A gear motor hangs under the flat circuit board of a small toy car, and this part alone holds it there. Take the wheel axis and the gearbox's middle plane as datum. The gearbox offers a flat edge face, 11.2 mm above the axis, running from 6.7 mm ahead of it to 26 mm behind and 8.9 mm to each side of the middle plane. The face falls away by about 0.1 mm toward both sides.

The board's underside may lie 11.4 to 12.5 mm above the axis. The wheel stands 19 mm to one side of the middle plane and pushes up with 19 N at worst; if held, it also passes back 0.055 N m about its axis. The car is used indoors and dry, and 40,000 are needed a year.

Between two flat faces, double-sided foam tape does the whole job in one piece. It is die cut to 30 x 16 mm with 1 mm corner radii. That fills the gearbox face but stays 0.9 mm or more inside its edges, so no adhesive hangs out to collect dust.

The foam is 0.5 mm thick. It takes up the 0.1 mm fall of the moulded face and puts the board 11.7 mm above the axis.

Area matters because the wheel load is off-centre. The pad's middle lies 9.5 mm behind the axis, so 19 N pulls on the corner farthest from the wheel with 361/1280 + 181/2400 - 19/480, about 0.3 MPa. A held wheel alone gives 55/2400 = 0.023 MPa. The first figure is high enough to need a peel test and a creep test.

The model, in build123d:

```python
"""Drive pad. The origin is the middle of its lower face: in the gearbox's middle plane, 9.5 behind the wheel axis and 11.2 above it. x runs to the rear, z up."""

from build123d import *

DRIVE_PAD = (30, 16, 0.5)


def tape_pad(length, width, thickness):
    with BuildPart() as pad:
        with BuildSketch():
            RectangleRounded(length, width, 1)
        extrude(amount=thickness)
    return pad.part


result = tape_pad(*DRIVE_PAD)
```
